Two identical pistons face each other in a 48 mm bore and turn an upright pinion between them. We need 6,000 a year. Distances are from the pinion's axis.

- Pinion: module 1.5, 16 teeth, 20°, rack line at 12.15 mm, tips 26.55 mm across, teeth from 9.5 mm below the bore's axis to 10.5 above. A cam turns directly above the teeth. Directly below them the pinion is 20 mm across.
- Travel: inner face at 26 mm when shut, 18.85 mm outward to open, 1.05 mm more at either end. The other piston mirrors it.
- Cap ribs begin at 66 mm.
- Fitted to the piston: a 42.5 x 3 mm O-ring, a guide ring 3 mm wide with 44.9 mm bore, and a plastic pad 8 mm long with a 3.1 mm peg, which bears on the bore behind the rack.
- A 3 mm air hole opens behind the rack at mid height.

Air gives 1,450 N either way, stalling twice a cycle for 400,000 cycles.

At this number I die cast head, rack and teeth in one from A380, with a slide for the teeth. Only the head, its grooves and the pad's seat and peg hole are machined.

Air pushes on the axis and the teeth resist 12 mm off it, so the rack bends with about 17 Nm. It is 49 mm long, which leaves 3 mm to the other head when shut, and has up to 10 mm of metal behind the gaps. The gaps are only 3 mm deep with 0.6 mm root radii. A rib of about 4 mm bridges them and passes 0.6 mm under the pinion's teeth. The gap nearest the head runs out in a 5 mm curve, since bending is greatest there.

The estimated peak is ±118 MPa against a fatigue limit of about 138, so this needs an endurance test.

The head is hollowed to a 4 mm crown with two ribs, and the rack's root is cored, to avoid thick metal. A groove along the rack's back keeps the air hole open.

CAD program (CadQuery, mm):

```python
"""Piston."""

import math
import cadquery as cq

CYL_D = 48
AIR_D = 3
MODULE, TEETH, SHIFT, BACKLASH, PRESSURE = 1.5, 16, 0.1, 0.1, math.radians(20)
PITCH_R, PITCH = MODULE * TEETH / 2, math.pi * MODULE
RACK_LINE = PITCH_R + SHIFT * MODULE
STUB = 0.75  # the pinion's tips are short, so that the rack's gaps are shallow and its back is deep
TIP_R = RACK_LINE + STUB * MODULE
GEAR_Z = (-9.5, 10.5)
PISTON_Y, PISTON_D, HEAD_T, CROWN_T, SKIRT_D, SKIRT_L, HOLLOW_R, DIE_DRAFT = 26, 47.5, 13, 4, 43, 6, 18.8, 0.8
PISTON_SEAL, PISTON_BAND = (42.7, -5.9, 4), (44.9, -11.05, 3.15)
RACK_L, RACK_HALF, RACK_FRONT, RACK_R, RACK_STEP, RACK_GAPS = 49, 10, 9.7, 23.7, 6, range(-1, 6)
RIB_W, RIB_PLAY, RIB_DRAFT, GAP_R = 4, 0.6, 3, 0.6  # a rib runs along the rack under the pinion's teeth and bridges the gaps
RUN_OUT, RUN_OUT_R = 4.5, 5  # the first gap runs out in a curve toward the head, where the rack bends most
RACK_W = 2 * RACK_HALF + RIB_W
RACK_CORE_X, RACK_CORE, RACK_CORE_Z = 15.8, (12, 6.2), 11
RACK_LAND, RACK_ROOT = RACK_LINE - MODULE, TIP_R + 0.25 * MODULE
SHOE_X = 21.5
SHOE_Z = 39
SHOE_L = 8
PEG_D = 3
PEG_HOLE_DEPTH = 3


def lean(degrees):
    return math.tan(math.radians(degrees))


def drilled(d, depth):
    """The room that a 118 degree drill leaves, from z = 0 downward."""
    return (
        cq.Workplane("XZ")
        .polyline([(0, 0), (0, -depth - 0.3 * d), (d / 2, -depth), (d / 2, 0)])
        .close()
        .revolve(360, (0, 0), (0, 1))
    )


def tube(inside, outside, length, z=0):
    return cq.Workplane("XY").workplane(offset=z).circle(outside / 2).circle(inside / 2).extrude(length)


def groove(d, z, width):
    return tube(d, d + 10, width, z)


def rack_gap(run_out=0):
    """The room for a tooth of the pinion, closed below by the rib."""
    half = lambda x: PITCH / 4 + BACKLASH / 2 + (RACK_LINE - x) * math.tan(PRESSURE)
    rib = (
        cq.Workplane(cq.Plane(
            origin=(-RACK_ROOT, RIB_PLAY - GEAR_Z[0], 0), xDir=(0, 0, 1), normal=(-lean(RIB_DRAFT), 1, 0)
        ))
        .rect(4 * RACK_W, 4 * RACK_W)
        .extrude(RACK_W)
    )
    return (
        cq.Workplane("XZ")
        .polyline([
            (-RACK_ROOT, -half(RACK_ROOT) - run_out),
            (-RACK_LAND, -half(RACK_LAND) - 1.5 * run_out),
            (-RACK_LAND, half(RACK_LAND)),
            (-RACK_ROOT, half(RACK_ROOT)),
        ])
        .close()
        .extrude(RACK_W, both=True)
        .edges("|Y").edges("<X").edges("<Z").fillet(RUN_OUT_R if run_out else GAP_R)
        .edges("|Y").edges("<X").edges(">Z").fillet(GAP_R)
        .cut(rib)
        .faces(">Y").edges("not >X").fillet(GAP_R - 0.1)
    )


def piston_casting(stock=0):
    """z = 0 is the head's inner face, and y points down. The rack stands on it, solid behind its teeth, since the air pushes off its line."""
    rim = PISTON_D / 2 + stock
    back = -HEAD_T - SKIRT_L
    between_ribs = (
        cq.Sketch()
        .circle(HOLLOW_R)
        .push([(0, -RACK_HALF + 3), (0, RACK_HALF - 3)])
        .rect(CYL_D, 1.8, mode="s")
        .reset()
        .clean()
        .vertices()
        .filter(lambda v: abs(v.Center().y) > 1)
        .fillet(2.5)
        .reset()
    )
    pockets = (
        cq.Workplane("XY")
        .workplane(offset=back)
        .placeSketch(between_ribs)
        .extrude(-back - CROWN_T, taper=2.5)
        .edges(">Z")
        .fillet(1.2)
    )
    head = (
        cq.Workplane("XZ")
        .polyline([
            (0, 0),
            (0, back),
            (SKIRT_D / 2 - 0.2, back),
            (SKIRT_D / 2, -HEAD_T),
            (rim + stock / 2, -HEAD_T),
            (rim, 0),
        ])
        .close()
        .revolve(360, (0, 0), (0, 1))
        .edges()
        .filter(lambda e: e.geomType() == "CIRCLE" and abs(e.radius() - SKIRT_D / 2) < 0.01)
        .fillet(0.8)
    )
    rack_profile = (
        cq.Sketch()
        .circle(RACK_R)
        .push([(-RACK_FRONT - CYL_D / 2, RIB_W / 2)])
        .rect(CYL_D, RACK_W, mode="i")
        .reset()
        .push([(-RACK_R, 0)])  # keeps the air hole open behind the rack
        .circle(AIR_D / 2, mode="s")
        .reset()
        .clean()
    )
    rack = cq.Workplane("XY").placeSketch(rack_profile).extrude(RACK_L, taper=DIE_DRAFT)
    # cores out the rack's root
    core = (
        cq.Workplane("XY", origin=(-RACK_CORE_X, 0, back))
        .slot2D(*RACK_CORE, 90)
        .extrude(RACK_CORE_Z - back, taper=2.5)
    )
    step = cq.Workplane("XY", origin=(-RACK_LAND, 0, RACK_STEP)).box(
        RACK_LAND, CYL_D, RACK_L, centered=(False, True, False)
    )
    piston = (
        head.cut(pockets)
        .union(rack)
        .edges(cq.selectors.NearestToPointSelector((-RACK_FRONT, RIB_W / 2, 0)))
        .fillet(2)
        .cut(core)
        .cut(step)
    )
    first, *others = [(0, 0, PISTON_Y + k * PITCH) for k in RACK_GAPS]
    for gap, places in ((rack_gap(RUN_OUT), [first]), (rack_gap(), others)):
        for place in places:
            piston = piston.cut(gap.translate(place))
    return piston


shoe_seat = cq.Workplane("XY", origin=(-SHOE_X - 5, 0, SHOE_Z)).box(10, CYL_D, SHOE_L + 0.2)
peg_hole = (
    drilled(PEG_D, PEG_HOLE_DEPTH)
    .rotate((0, 0, 0), (0, 1, 0), -90)
    .translate((-SHOE_X, 0, SHOE_Z))
)

piston = (
    piston_casting()
    .cut(groove(*PISTON_SEAL))
    .cut(groove(*PISTON_BAND))
    .cut(shoe_seat)
    .cut(peg_hole)
)

result = piston
```
